- A drone's spray lance has a boom of two tubes that meet end to end. This is one of two jaws that join them from outside.
- Tubes: 20 mm outside, 17 mm inside. The water pipe runs through them unbroken, so nothing may enter the bore.
- Datum: the boom's axis at the joint.
- The joint is 790 mm behind the nozzle's tip, where a 50 N knock can come from any side. That bends the joint with 40 N m.
- A bundle of leads runs along below the boom; its top is 12.4 mm under the axis.
- The joint must come apart for repair.
- Outdoor use in spray.
- Quantity: 240 a year.

The leads leave 2.4 mm under the tube, so the shell is 2 mm thick and clears them by 0.4 mm. The jaws are split, so they don't bend as one ring: in a knock from above or below, each bends about its own axis. One jaw with its ears has a section modulus of about 215 mm³, so even if it took all 40 N m alone it would see 186 MPa. 6061-T6 yields at 240 MPa or more, and will do.

Length matters more than thickness. Each tube end sits 24 mm deep, and the bending becomes a pair of forces about 16 mm apart, some 2.5 kN each. The screws therefore stand near the ends, 16 mm from the joint, on ears 17 mm to either side.

The two jaws are identical. Each has two clearance holes at one end and two M3 threads at the other, so a turned-over copy fits. A 0.5 mm relief on each leaves a gap for the clamping.

The profile is milled on end, which keeps the half bore true over its whole 48 mm. Holes are drilled and tapped in a jig.

The part in CadQuery (millimetres):

```python
"""Boom joiner. One half of the sleeve; the other is the same, turned over."""

import cadquery as cq

BOOM_D = 20
JOINER_L = 48
JOINER_SCREW = (17, 16)
BOTH = (1, -1)

CLAMP_GAP = 0.5
JOINER_T = 5

joiner = (
    cq.Workplane("XZ")
    .rect(2 * JOINER_SCREW[0] + 6, 2 * JOINER_T)
    .extrude(JOINER_L / 2, both=True)
    .union(cq.Workplane("XZ").circle(BOOM_D / 2 + 2).extrude(JOINER_L / 2, both=True))
)

# The inside corners keep the cutter's radius.
corner_x = BOOM_D / 2 + 2
joiner = (
    joiner.edges("|Y")
    .edges(cq.selectors.BoxSelector((-corner_x, -1, JOINER_T - 0.1), (corner_x, 1, JOINER_T + 0.1)))
    .fillet(5.1)
)

joiner = joiner.cut(cq.Workplane("XZ").circle(BOOM_D / 2).extrude(JOINER_L, both=True))
joiner = joiner.intersect(
    cq.Workplane("XY", origin=(0, 0, CLAMP_GAP)).box(3 * BOOM_D, 2 * JOINER_L, BOOM_D, centered=(True, True, False))
)

for y, d in ((JOINER_SCREW[1], 3.4), (-JOINER_SCREW[1], 3)):
    joiner = (
        joiner.copyWorkplane(cq.Workplane("XY", origin=(0, 0, JOINER_T)))
        .pushPoints([(s * JOINER_SCREW[0], y) for s in BOTH])
        .hole(d, JOINER_T)
    )

result = joiner
```
